A flat three-core lead leaves the end wall of a model servo. Where it passes the wall it must be held against a 20 N tug and kept from kinking. Sizes in mm from the lead's axis and the wall's outer face.

- Lead: three PVC-covered cores, each 1.1 in diameter, side by side at 1.1 pitch.
- Opening in the wall: 5.2 wide, 2.4 high, centred on the axis. The wall is 1.45 thick there. From 0.8 below the axis its outer face slopes inward at 45 degrees down to the base, which leaves 1.0 at the opening's floor. The opening is split, so the part is laid in before the case closes.
- Behind the wall: a space 7.4 wide and 1.5 deep, with its floor 1.2 below the axis and open above.
- Outside: the case's base lies 2.7 below the axis, and nothing may stand below it. Keep within 10 of the wall.
- The lead is flexed by hand and shakes in use, in dust.
- 50,000 a year.

A loose grommet would let the lead slide through it, so this one is moulded straight on the lead in TPU, which bonds to the PVC and stays flexible.

A pull is taken inside the wall by a flange 7.2 wide, 2.9 high and 1.2 thick. It overlaps the 5.2 opening by 1.0 on each side, so 20 N presses with about 20 / (2 x 1.0 x 2.9) = 3.4 MPa. The flange is set upward, because the floor is only 1.2 below the axis.

The neck is 2.7 high in a 2.4 opening. The 0.3 squeeze grips the lead and closes the gap to dust. Outside, a collar of 7.2 x 3.9 bears on the wall beside and above the opening, and stops the part from being pushed in. At the opening's lower edge the wall slopes away and the collar stands 0.4 off it, so there the squeezed neck alone keeps dust out.

From there a nose tapers from 5.8 x 2.7 to 4.8 x 1.9, ending 6.8 from the wall. It gets softer toward its tip, so the lead bends over a length and not at the wall.

The model, in build123d:

```python
"""Strain relief. Its origin is on the lead's axis, in the case's end face."""

from build123d import *

LENGTH = 40
SKIRT = 0.8
TONGUE_T = 0.6
TONGUE_PLAY = 0.05
RIM = SKIRT + TONGUE_PLAY + TONGUE_T  # the wall's thickness at the lead
WIRE_D = 1.1
RELIEF_TIP_X = 26.8
COLLAR_T, COLLAR_W, COLLAR_H = 1.3, 7.2, 3.9
NOSE_ROOT, NOSE_TIP = (5.8, 2.7), (4.8, 1.9)  # wide, high
NOTCH_W, NOTCH_H, NECK_SQUEEZE, FLANGE_T, FLANGE_H = 5.2, 2.4, 0.3, 1.2, 2.9


def lead_stretch(past=0.0):
    """The flat three-core lead where the strain relief is moulded on it, and bonds to its PVC."""
    with BuildPart() as lead:
        with BuildSketch(Plane.YZ.offset(-RIM - FLANGE_T - past)):
            with GridLocations(WIRE_D, 0, 3, 1):
                Circle(WIRE_D / 2)
            Rectangle(2 * WIRE_D, 0.7 * WIRE_D)
        extrude(amount=RELIEF_TIP_X - LENGTH / 2 + RIM + FLANGE_T + 2 * past)
    return lead.part


lead = lead_stretch()
with BuildPart() as relief:
    with BuildSketch(Plane.YZ):
        RectangleRounded(COLLAR_W, COLLAR_H, 0.8)
    extrude(amount=COLLAR_T)
    fillet(relief.edges().group_by(Axis.X)[-1], 0.35)
    for x, (wide, high) in ((COLLAR_T, NOSE_ROOT), (RELIEF_TIP_X - LENGTH / 2, NOSE_TIP)):
        with BuildSketch(Plane.YZ.offset(x)):
            RectangleRounded(wide, high, 0.7)
    loft()
    # the neck that the case squeezes, and the inner flange that takes a pull on the lead
    with BuildSketch(Plane.YZ):
        RectangleRounded(NOTCH_W, NOTCH_H + NECK_SQUEEZE, 0.2)
    extrude(amount=-RIM)
    with BuildSketch(Plane.YZ.offset(-RIM)):
        with Locations((0, (FLANGE_H - NOTCH_H) / 2)):
            RectangleRounded(COLLAR_W, FLANGE_H, 0.5)
    extrude(amount=-FLANGE_T)
    add(lead, mode=Mode.SUBTRACT)

result = relief.part
```
